At the rear end of a gimbal's roll shaft we need a cap that does two jobs: it clamps the bearings' inner rings on the shaft, and it turns an angle sensor.

Take z = 0 at the outer face of the last bearing, with z pointing away from it. The inner ring is 12 mm in bore and 14.9 mm outside. The shaft ends inside it at z = -1.2 and has an M3 thread. A fixed plate with an 18.5 mm hole reaches from z = 0 to z = 2. The sensor's coupling, 15 mm across with an 8 mm bore, begins at z = 4; its M3 set screw presses inward at z = 6.75, and its bore is free for 6 mm. The sensor needs hardly any torque but must run true. Expect dust, no rain. 200 pieces a year.

Running true matters more than strength here, so every diameter is turned about one axis, from aluminium 6061-T6 bar.

A pilot of 11.95 mm reaches 1 mm into the bearing's bore and centres the cap. It stops 0.2 mm short of the shaft, so the screw's force goes into the inner ring and not into the shaft's end.

The collar is 14.5 mm across, just inside the ring's 14.9 mm, so it presses on the inner ring only and clears the fixed plate by 2 mm all round. It is 4 mm long, which puts its face where the coupling begins.

A 7.95 mm stub, 5.5 mm long, takes the coupling. The M3 end screw runs through the cap with its head sunk in the stub, because a raised head would stand in the coupling. Where the set screw presses, 2.3 mm of wall remains.

CAD program (CadQuery, mm):

```python
"""Roll cap."""

import cadquery as cq

M3_CLEAR = 3.4
M3_SINK = 6.8
PILOT_PLAY = 0.05
ROLL_BEARING = (12, 21, 5, 14.9)
ROLL_SHOULDER = 14.5
CAP_PILOT = 1
ROLL_CAP_L = 4
STUB_D = 8
STUB_L = 5.5


bearing = ROLL_BEARING
collar = ROLL_SHOULDER
length = ROLL_CAP_L

pilot, stub = bearing[0] - PILOT_PLAY, STUB_D - PILOT_PLAY
cap = (
    cq.Workplane("XY")
    .circle(collar / 2)
    .extrude(length)
    .faces(">Z")
    .edges()
    .chamfer(0.2)
    .faces(">Z")
    .workplane()
    .circle(stub / 2)
    .extrude(STUB_L)
    .faces(">Z")
    .edges()
    .chamfer(0.2)
    .faces("<Z")
    .workplane()
    .circle(pilot / 2)
    .extrude(CAP_PILOT)
    .faces("<Z")
    .edges()
    .chamfer(0.2)
    .faces(">Z")
    .workplane()
    .cskHole(M3_CLEAR, M3_SINK, 90)
)

result = cap
```
